This is the side wall of a battery pod on a multicopter's arm, and it also has to cool a motor controller in the propeller wash. Put the datum on the arm's axis, with x measured from the motor axis toward the body. The pod runs from x = 62 to 425 mm and is 120 mm wide outside. Two bulkheads take M3 screws at x = 125 and 385, 30.5 mm above and below the axis. The controller lies flat on the inside, with M3 threads at x = 163 (20 mm up) and x = 247 (20 mm down). Removable hoods close the pod above and below; their sides slope inward at 25° from 38 mm above and below the axis. They fasten at x = 100 and 405, 12 mm up the slope, into receptacles with an 8 mm shank. 160 a year.

The controller needs metal that touches it on one face and the wash on the other, so the wall itself is the heat sink. Aluminium does that where a plastic skin would not. I take 1.2 mm 5052, laser-cut, bent and anodised.

The middle stays flat for about 75 mm, enough for the controller's base and the bulkhead screws. Above and below it a 20 mm lip bends inward by 25°, in line with the hood's side, so the hood lies flat on it. The lips also stiffen a wall that is 363 mm long and held at only two places.

Each lip has two 8 mm holes, into which the receptacles are pressed from inside. The fastener then pulls its receptacle against the sheet, not out of it.

The two controller holes lie diagonally, as the controller's threads do. The bulkhead and receptacle holes are alike above and below the axis. Turned half round about the arm, the same piece therefore fits the other side, with its controller the right way for the lower motor.

The part in CadQuery (millimetres):

```python
"""Pod flank. The flat side of a pod, with a lip under each hood; it is the speed controller's heat sink.

The origin is where the arm's axis meets the motor axis. Here x runs outward, away from the body, so the brief's x values are negative; z is up.
"""

from math import cos, radians, sin, tan
import cadquery as cq

CLEAR = {3: 3.4, 4: 4.5, 5: 5.5, 6: 6.6}  # ISO 273 medium holes
POD_MOUTH = -62
POD_L = 363
POD_W = 120
POD_FLAT, POD_SLOPE = 76, 25
FLANK_T, FLANK_R, FLANK_LIP = 1.2, 1.5, 20
HOOD_STUD_X, HOOD_STUD_UP = (-100, -405), 12
CATCH_SHANK = 8
POD_SADDLE_X = (-125, -385)
POD_SADDLE_H = 35
POD_BAR_H = 9
ESC_X = -205
ESC_SCREWS = [(-42, -20), (42, 20)]
POD_X = POD_MOUTH - POD_L / 2
FLANK_SCREW_Z = POD_SADDLE_H - POD_BAR_H / 2


def on_lip(x, up, lift=0.0, level=1):
    """A plane on the outer face of a pod flank's lip, with z square to it."""
    a = radians(POD_SLOPE)
    y, z = POD_W / 2 - up * sin(a) + lift * cos(a), POD_FLAT / 2 + up * cos(a) + lift * sin(a)
    return cq.Plane(origin=(x, y, level * z), xDir=(1, 0, 0), normal=(0, cos(a), level * sin(a)))


FLANK_SCREWS = [(x, z) for x in POD_SADDLE_X for z in (-FLANK_SCREW_Z, FLANK_SCREW_Z)]
CONTROLLER_SCREWS = [(ESC_X + x, z) for x, z in ESC_SCREWS]
HOOD_CATCHES = [on_lip(x, HOOD_STUD_UP, -FLANK_T, level) for x in HOOD_STUD_X for level in (-1, 1)]

outer, inner = on_lip(0, FLANK_LIP).origin, on_lip(0, FLANK_LIP, -FLANK_T).origin
y, z = POD_W / 2 - FLANK_T, POD_FLAT / 2 - FLANK_T * tan(radians(POD_SLOPE / 2))
flank = (
    cq.Workplane("YZ")
    .workplane(offset=POD_X)
    .polyline([
        (outer.y, -outer.z),
        (POD_W / 2, -POD_FLAT / 2),
        (POD_W / 2, POD_FLAT / 2),
        (outer.y, outer.z),
        (inner.y, inner.z),
        (y, z),
        (y, -z),
        (inner.y, -inner.z),
    ])
    .close()
    .extrude(POD_L / 2, both=True)
)
# The bends, inside and then outside
flank = flank.edges("|X and >>Y[-2]").fillet(FLANK_R)
flank = flank.edges("|X and >Y").fillet(FLANK_R + FLANK_T)

screws = (
    cq.Workplane("XZ", origin=(0, POD_W / 2 + FLANK_T, 0))
    .pushPoints(FLANK_SCREWS + CONTROLLER_SCREWS)
    .circle(CLEAR[3] / 2)
    .extrude(3 * FLANK_T)
)
flank = flank.cut(screws)
for place in HOOD_CATCHES:
    flank = flank.cut(cq.Workplane(place).circle(CATCH_SHANK / 2).extrude(2 * FLANK_T, both=True))

result = flank
```
